A small screw actuator under a fire nozzle pushes its pattern sleeve to and fro. Design the piece that anchors the actuator's rear lug to the nozzle body.

Heights are below the jet's axis; z runs forward from the body's rear end. The body has a flat at 49 mm, from z = 0 to 48, about 28 mm wide. The metal behind it is 12 mm thick from z = 37 on, and 7 mm or less before that. The lug is 10 mm thick, centred, with a hole for an M6 screw that lies crosswise at 67 mm, z = -12. Behind the body a nut 94 mm across turns during fitting; a ball plug at z = -9.5 stands proud of its rim and sweeps to 48.4 mm from the axis. The actuator's round gear housing, 68 mm across on a crosswise axis at 94 mm, z = 28, comes up to 60 mm. The sleeve, 102 mm inside and 122 mm outside, slides back to z = 49.

Force: 700 N along z, either way. Constant spray. We need 200 a year.

The lug sits behind the body's end, so the anchor has to reach back over the turning nut. I mill it from 6061 as a plate with one ear, and anodise it.

The plate is 30 mm wide and 9 mm thick, from z = -20 to 48. It clears the nut by 2 mm above, the nut's ball plug by only 0.6 mm, and the gear housing by 2 mm below. That leaves no room for screw heads, so two M5 heads sink 5.5 mm into it. The screws stand at z = 42, where the body is thick enough for 8 mm of thread.

The ear stands to one side, with its face 5 mm off centre, flush against the lug. It is 10 mm thick and threaded M6 right through, so one screw pins the actuator and lets it align itself.

Pulling the sleeve back is the worst case. 700 N acts 18 mm below the flat and tips the plate over its front edge, 6 mm from the screws: 700 × 18 / 6 = 2.1 kN, shared by two.

The part in FreeCAD (millimetres):

```python
"""Actuator mount. x points up from the jet's axis, so depths below it are negative; z runs forward, with the body's rear end at z = 104."""

import FreeCAD as App
import Part
from FreeCAD import Vector

CLEARANCE = {3: 3.4, 4: 4.5, 5: 5.5, 6: 6.6, 8: 9}
X = Vector(1, 0, 0)
Y = Vector(0, 1, 0)

MOUNT_FLAT, MOUNT_FROM, MOUNT_TO, MOUNT_W, MOUNT_T, MOUNT_PIN, MOUNT_EAR = -49, 84, 152, 30, 9, Vector(-67, 5, 92), 16
MOUNT_SCREWS = [Vector(MOUNT_FLAT, side * 8, 146) for side in (-1, 1)]


def block(x, y, z):
    """A box between pairs of coordinates."""
    size = [abs(b - a) for a, b in (x, y, z)]
    return Part.makeBox(*size, Vector(min(x), min(y), min(z)))


def drilled(at, along, d, depth):
    """A hole from its mouth inward."""
    return Part.makeCylinder(d / 2, depth + 1, at - along, along)


MOUNT_HOLES = [
    *(drilled(p - X * MOUNT_T, X, CLEARANCE[5], MOUNT_T) for p in MOUNT_SCREWS),
    *(drilled(p - X * MOUNT_T, X, 10, 5.5) for p in MOUNT_SCREWS),
]
MOUNT_EYE = drilled(MOUNT_PIN, Y, 6, MOUNT_W / 2 - MOUNT_PIN.y)

MOUNT_TOP = MOUNT_PIN.x - 8

part = block((MOUNT_FLAT, MOUNT_FLAT - MOUNT_T), (-MOUNT_W / 2, MOUNT_W / 2), (MOUNT_FROM, MOUNT_TO))
part = part.fuse(block((MOUNT_FLAT, MOUNT_TOP), (MOUNT_PIN.y, MOUNT_W / 2), (MOUNT_FROM, MOUNT_FROM + MOUNT_EAR)))
part = part.removeSplitter()
for hole in [*MOUNT_HOLES, MOUNT_EYE]:
    part = part.cut(hole)

result = part
Part.show(result)
```
